A robot vacuum cleaner of 1.9 kg runs into furniture at 0.24 m/s, and this skin round its front half takes the knock. Measure from the floor and from an upright axis 2 mm ahead of the cleaner's centre. The skin stands on a guided strip at z 19.5, outer radius 158.9 mm, and moves with it 4 mm back, 3 mm to either side and 0.75° in yaw. The body behind it, centred 2 mm further back, has a wall of radius 146 and a deck at z 72, with a lid of radius 140 on top. The body's rear wall ends in a 30° slant at y −4. Three infrared windows, 52.4 × 11.4 mm, look out at z 49.5, straight ahead and 22° ahead of each side. Yearly need: 60,000.

The knock is only 0.5 × 1.9 × 0.24² = 0.055 J, but it comes thousands of times, so the skin is tough ABS, moulded with a 2 mm wall. The wall leans in from radius 158.9 to 158, which lets it leave the mould.

At the top an inward lip, 0.5 mm higher than the deck, covers most of the gap behind the skin. At rest a slit stays open between the lip and the deck's edge of radius 145.5: 2 + 146.5 − 145.5 = 3 mm in front and about 1 mm at the sides. Pushed straight back, it still stays 4.5 mm from the lid. Four inner ribs come within 0.15 mm of the body at the end of the travel, so a hard knock goes into the body and not only into the strip's guides.

The ends follow the 30° slant and leave about 8 mm. Full travel with full side shift needs 4 + 3 × tan 30° = 5.7 mm.

Each window opening runs straight ahead or straight sideways, not radially, so that a simple slide forms it. A 1.3 mm bevel eases its edge.

The part in CadQuery (millimetres):

```python
"""Bumper. The origin is on the floor at the cleaner's centre, 2 mm behind the skin's own axis; +y is forward."""

import math
import cadquery as cq

WALL = 2
BODY_R = 157.5
DECK_R, SKIRT_R = 145.5, 146.2  # front wall, behind the bumper
SPLIT_Z = 19
DECK_Z = 72
TOP_Z = 76
MITRE = 30  # ends of the rear wall and of the bumper
BUMPER_END_Y = 6.2
BUMPER_Y = 2
BUMPER_TRAVEL = 4
BUMPER_R, BUMPER_FOOT_R, BUMPER_LIP_R, BUMPER_RIM_R = 158, 158.9, 146.5, (148.7, 151.5)
BUMPER_Z = 19.5
BUMPER_SHOULDER_Z = 73
BUMPER_TOP_Z = 77.5
WINDOW_ANGLES = (22, 90, 158)
WINDOW_Z, WINDOW_L, WINDOW_H, WINDOW_BEVEL = 49.5, 52.4, 11.4, 1.3
WINDOW_R = 156.38
STOP_RIB_X, STOP_RIB_Z = (35, 80), 60


def polar(r, angle, about=(0, 0)):
    return about[0] + r * math.cos(math.radians(angle)), about[1] + r * math.sin(math.radians(angle))


def drafted(profile, z0, z1, draft):
    """The profile, drawn on XY, at its full size at z0, narrowing by the draft down to z1."""
    return profile.extrude(z0 - z1, taper=draft).mirror("XY").translate((0, 0, z0))


def spun(centre_y, *corners):
    """A profile (r, z) revolved about the upright axis at centre_y; its seam lies on -y."""
    return (
        cq.Workplane("YZ", origin=(0, centre_y, 0))
        .polyline([(-r, z) for r, z in corners])
        .close()
        .revolve(360, (0, 0, 0), (0, 1, 0))
    )


def behind_mitre(end_y):
    """All that lies behind the slanted ends of the bumper."""
    rise = math.tan(math.radians(MITRE))
    inner, outer = (BODY_R - 22, end_y + 22 * rise), (BODY_R + 12, end_y - 12 * rise)
    return (
        cq.Workplane("XY")
        .polyline([(-inner[0], inner[1]), (-outer[0], outer[1]), (-outer[0], -180), (outer[0], -180), outer, inner])
        .close()
    )


def window_way(angle, reach=16):
    """The opening runs along x or y, as its side core is drawn."""
    pull = 90 * round(angle / 90)
    plane = cq.Plane(
        origin=(*polar(WINDOW_R, angle, (0, BUMPER_Y)), WINDOW_Z),
        xDir=(*polar(1, pull + 90), 0),
        normal=(*polar(1, pull), 0),
    )
    return (
        cq.Workplane(plane)
        .workplane(offset=-22)
        .slot2D(WINDOW_L * math.cos(math.radians(angle - pull)), WINDOW_H)
        .extrude(22 + reach)
    )


lip_z = DECK_Z + 0.5
bumper = spun(
    BUMPER_Y,
    (BUMPER_FOOT_R, BUMPER_Z),
    (BUMPER_R, BUMPER_SHOULDER_Z),
    (BUMPER_RIM_R[1], BUMPER_TOP_Z),
    (BUMPER_RIM_R[0], BUMPER_TOP_Z),
    (BUMPER_RIM_R[0] - 0.2, BUMPER_TOP_Z - 1.3),
    (BUMPER_LIP_R + 0.05, lip_z + 0.8),
    (BUMPER_LIP_R, lip_z),
    (148.3, lip_z),
    (150.3, BUMPER_TOP_Z - WALL),
    (150.9, BUMPER_TOP_Z - WALL),
    (BUMPER_R - WALL, BUMPER_SHOULDER_Z - 1),
    (BUMPER_FOOT_R - WALL, BUMPER_Z),
)
# inner corner under the shoulder
bumper = bumper.edges(cq.selectors.NearestToPointSelector((0, BUMPER_Y, BUMPER_SHOULDER_Z - 1))).fillet(1.5)
bumper = bumper.cut(drafted(behind_mitre(BUMPER_END_Y + 0.7), BUMPER_TOP_Z + 1, BUMPER_Z - 1, 0.6))

for angle in WINDOW_ANGLES:
    bumper = bumper.cut(window_way(angle))
wall = max(bumper.faces().vals(), key=lambda face: face.Area())
mouths = [edge for mouth in wall.innerWires() for edge in mouth.Edges()]
bumper = bumper.newObject(mouths).chamfer(WINDOW_BEVEL)

# ribs that meet the housing at the end of the travel
ribs = drafted(
    cq.Workplane("XY").pushPoints([(side * x, 135) for x in STOP_RIB_X for side in (1, -1)]).rect(1.4, 70),
    TOP_Z + 1,
    STOP_RIB_Z,
    0.6,
)
ribs = ribs.intersect(
    spun(
        BUMPER_Y,
        (BUMPER_LIP_R + 0.4, BUMPER_Z),
        (BUMPER_R - 1, BUMPER_Z),
        (BUMPER_R - 1, lip_z),
        (151.2, TOP_Z + 0.3),
        (149.6, TOP_Z + 0.3),
        (BUMPER_LIP_R + 0.4, lip_z + 0.5),
    )
)
ribs = ribs.cut(
    spun(BUMPER_TRAVEL, (0, SPLIT_Z), (SKIRT_R + 0.15, SPLIT_Z), (DECK_R + 0.1, TOP_Z), (0, TOP_Z))
)

result = bumper.union(ribs)
```
